Floor and back of a 20 kg benchtop vacuum centrifuge; its rotor turns at 29 Hz. Places in mm: x from the middle, y rearward from the cover's front edge, z from the bench.

- Four 10 mm feet, M4: (±135,20), (±135,395)
- Chamber posts ending at z 17.5, M6 from below: (±102,110), (±102,314)
- Cover, 347 inside, rear edge at y 424, lowered from above, with 20 mm inward flanges that end at y 418; M4 from below at x ±164, y 60/110/314/364; its top's underside is at z 244.5
- Front panel, inner radius 899 about (0,859.5); M4 at (0,-32.5), (±139.5,-21.5)
- Lid hinge, M4 from above: y 406, x 0/±85
- Rear openings (x,z): 27.5x32 at (120,55), 32.5x24.8 at (65,60), Ø28 at (0,205), Ø12 at (-57,185)
- Control board: x -80/-12/80, y 10/80
- Supply, M3: x 63/125, y 193/267
- Earth studs: (115,345), (30,345), (135,145), (-10,370), (-112,75), (-105,25)
- Cables need tying down
- 1,000 yearly

Everything stands on this piece, and most of its interfaces are holes in two planes. One strip of 1.5 mm DC01 steel does it: floor, rear wall and a narrow shelf under the hinge, with two bends. A turret press punches it, which suits 1,000 a year, and powder coat protects it. The coat insulates, and the protective earth runs through the earth studs, so their holes and a 12 mm circle round each, on both faces, are masked before coating.

Flat sheet would let the chamber sway. Each pair of posts therefore stands on an embossed rib, 6 mm high with 45° flanks and a flat top of 258 x 20 mm, which also brings the seats to z 17.5. The ribs are 270 mm long at the foot, too long for a tool in the turret, so a die in a separate press forms them.

M4 in 1.5 mm sheet has only two turns. Drawn collars at the feet and hinge screws make it 2.9 mm, or four turns.

The shelf's ends are cut back 20 mm on each side, so that the cover's flanges pass on the way down. The front edge follows the panel with 0.3 mm of room. Eight lanced bridges, 3 mm high, take cable ties.

CAD program (CadQuery, mm):

```python
"""Base. Floor, rear wall, and the shelf that carries the hinge."""

from math import asin, cos, radians, sin, tan
import cadquery as cq

HALF, DEPTH, TOP = 175, 424, 246  # the cabinet's front edge is y = 0
SHEET, BEND_R = 1.5, 1.5
FOOT_H = 10
FLOOR = FOOT_H + SHEET
AXIS_Y = DEPTH / 2  # chamber and rotor
GAUGE_Z = 215
FLANGE = 20
SHELF_STEP = TOP - 5.25
CABINET_SCREWS = [(s * (HALF - 11), AXIS_Y + y) for s in (-1, 1) for y in (-152, -102, 102, 152)]  # the inner ones at the ends of the ribs
COLLAR_H, CLEAR_M3, CLEAR_M4, CLEAR_M6 = 1.4, 3.4, 4.5, 6.6
BASE_HALF, REAR, SHELF_Y = HALF - 2, DEPTH - 0.5, 395
FEET = [(s * 135, y) for s in (-1, 1) for y in (20, 395)]
SOCKET_X, SOCKET_Z, SOCKET_CUTS = (120, 65), 55, [(0, 27.5, 32), (5, 32.5, 24.8)]  # rise, width and height for IEC 60320 C14 and sheet F
BRIDGE, BRIDGES = (18, 4, 3), [(147, 325), (147, 215), (147, 115), (-70, 144), (-125, 150), (-147, 345), (-147, 230), (-147, 115)]  # for cable ties
RIB, RIB_R = (258, 20, 6), 8  # two carry the posts; the chamber sways on them above 40 Hz, the machine on its feet under 20 Hz, and the rotor turns at 29 Hz
EARTH_STUDS = [(115, 345), (30, 345), (135, 145), (-10, 370), (-112, 75), (-105, 25)]  # inlet, pump outlet, 24 V unit, chamber, cabinet, front panel
BOARD_Y = 45
BOARD_HOLES = [(x, y) for x in (-80, -12, 80) for y in (-35, 35)]
SUPPLY_AT = (94, 230)
SUPPLY_HOLES = (62, 74)
BOW_R = 900
BOW_Y = -40.5
SKIN = 1
SEAM = 0.3
BASE_R, BASE_CORNER = BOW_R - SKIN - SEAM, 7  # the base's front edge, behind the panel
CLIP_HOLE = 7
CLIP_ANGLES = (-9, 0, 9)
POST_CIRCLE = 144
PORTS = {"pump": (90, 205, 16, 1.5), "gauge": (105, GAUGE_Z, 10, 1), "vent": (105, 185, 10, 1)}  # degrees, height, thread, pitch
BREATH_HOLE = 12
BREATH_X = (REAR - AXIS_Y) / tan(radians(PORTS["vent"][0]))
BARB_HOLE = 28
HINGE_Y = 406
HINGE_SCREWS = (-85, 0, 85)
MID = SHEET / 2
BASE_LINE = [
    (BOW_Y, FOOT_H),
    (REAR, FOOT_H),
    (REAR, TOP - SHEET),
    (SHELF_Y, TOP - SHEET),
    (SHELF_Y, TOP - 2 * SHEET),
    (REAR - SHEET, TOP - 2 * SHEET),
    (REAR - SHEET, FLOOR),
    (BOW_Y, FLOOR),
]


def circle_of(radius, count, start=0):
    return [(radius * cos(radians(start + 360 * k / count)), radius * sin(radians(start + 360 * k / count))) for k in range(count)]


def on_bow(angle, z):
    """A place on the front panel's outside, with y inward."""
    return cq.Location((0, BOW_Y + BOW_R, z), (0, 0, 1), angle) * cq.Location((0, -BOW_R, 0))


def cylinders(places, z, diameter, height):
    return cq.Workplane("XY", origin=(0, 0, z)).pushPoints(places).circle(diameter / 2).extrude(height)


CLIP_SCREWS = [(on_bow(a, 0) * cq.Location((0, SKIN + 0.04 + CLIP_HOLE, 0))).toTuple()[0][:2] for a in CLIP_ANGLES]
POSTS = circle_of(POST_CIRCLE, 4, 45)
POST_SCREWS = [(x, AXIS_Y + y) for x, y in POSTS]
RIB_Y = [y for x, y in POST_SCREWS if x > 0]
STANDOFFS = [(x, BOARD_Y + y) for x, y in BOARD_HOLES]
SUPPLY_SCREWS = [(SUPPLY_AT[0] + s * SUPPLY_HOLES[0] / 2, SUPPLY_AT[1] + t * SUPPLY_HOLES[1] / 2) for s in (-1, 1) for t in (-1, 1)]
BASE_HOLES = {CLEAR_M3: SUPPLY_SCREWS, 4: EARTH_STUDS, 4.2: STANDOFFS, CLEAR_M4: CABINET_SCREWS + CLIP_SCREWS, CLEAR_M6: POST_SCREWS}

# folded sheet
base = cq.Workplane("YZ", origin=(-BASE_HALF, 0, 0)).polyline(BASE_LINE).close().extrude(2 * BASE_HALF)
base = base.edges("|X").edges(">>Y[-2]").fillet(BEND_R)
base = base.edges("|X").edges(">Y").fillet(BEND_R + SHEET)

# plan, with a bowed front edge and cut corners
bow_centre = BOW_Y + BOW_R
half_angle = asin(BASE_HALF / BASE_R)
side_y = bow_centre - BASE_R * cos(half_angle) + BASE_CORNER
corner_angle = half_angle - BASE_CORNER / BASE_R
corner_x, corner_y = BASE_R * sin(corner_angle), bow_centre - BASE_R * cos(corner_angle)
plan = (
    cq.Workplane("XY")
    .moveTo(-BASE_HALF, DEPTH)
    .lineTo(-BASE_HALF, side_y)
    .lineTo(-corner_x, corner_y)
    .threePointArc((0, bow_centre - BASE_R), (corner_x, corner_y))
    .lineTo(BASE_HALF, side_y)
    .lineTo(BASE_HALF, DEPTH)
    .close()
    .extrude(TOP)
)
base = base.intersect(plan)

# lets the cabinet's flanges pass
base = base.cut(
    cq.Workplane("XY", origin=(0, 0, SHELF_STEP))
    .pushPoints([(s * BASE_HALF, DEPTH) for s in (-1, 1)])
    .rect(2 * FLANGE, 80)
    .extrude(10)
)

# openings in the rear wall
rear = cq.Workplane("XZ", origin=(0, REAR, 0))
for x, (lift, w, h) in zip(SOCKET_X, SOCKET_CUTS):
    base = base.cut(rear.center(x, SOCKET_Z + lift).rect(w, h).extrude(SHEET))
for x, z, d in ((0, PORTS["pump"][1], BARB_HOLE), (BREATH_X, PORTS["vent"][1], BREATH_HOLE)):
    base = base.cut(rear.center(x, z).circle(d / 2).extrude(SHEET))

# pressed ribs
rib_plan = cq.Sketch().rect(RIB[0] + 2 * RIB[2], RIB[1] + 2 * RIB[2]).vertices().fillet(RIB_R + RIB[2])
rib = cq.Workplane("XY").placeSketch(rib_plan).extrude(RIB[2], taper=45)
for y in RIB_Y:
    base = base.union(rib.translate((0, y, FLOOR))).cut(rib.translate((0, y, FOOT_H)))

for d, places in BASE_HOLES.items():
    base = base.cut(cylinders(places, FOOT_H, d, SHEET + RIB[2]))

# drawn collars, M4
for places, z in ((FEET, FOOT_H), ([(x, HINGE_Y) for x in HINGE_SCREWS], TOP - 2 * SHEET - COLLAR_H)):
    base = base.union(cylinders(places, z, 2 * (2 + MID), SHEET + COLLAR_H))
    base = base.cut(cylinders(places, z, 4, SHEET + COLLAR_H))

length, width, rise = BRIDGE
arch = [(-length / 2, 0), (rise - length / 2, rise), (length / 2 - rise, rise), (length / 2, 0)]
bridge = cq.Workplane("YZ", origin=(-width / 2, 0, 0)).polyline(arch).close().extrude(width)
for x, y in BRIDGES:
    base = base.union(bridge.translate((x, y, FLOOR))).cut(bridge.translate((x, y, FOOT_H)))

result = base
```
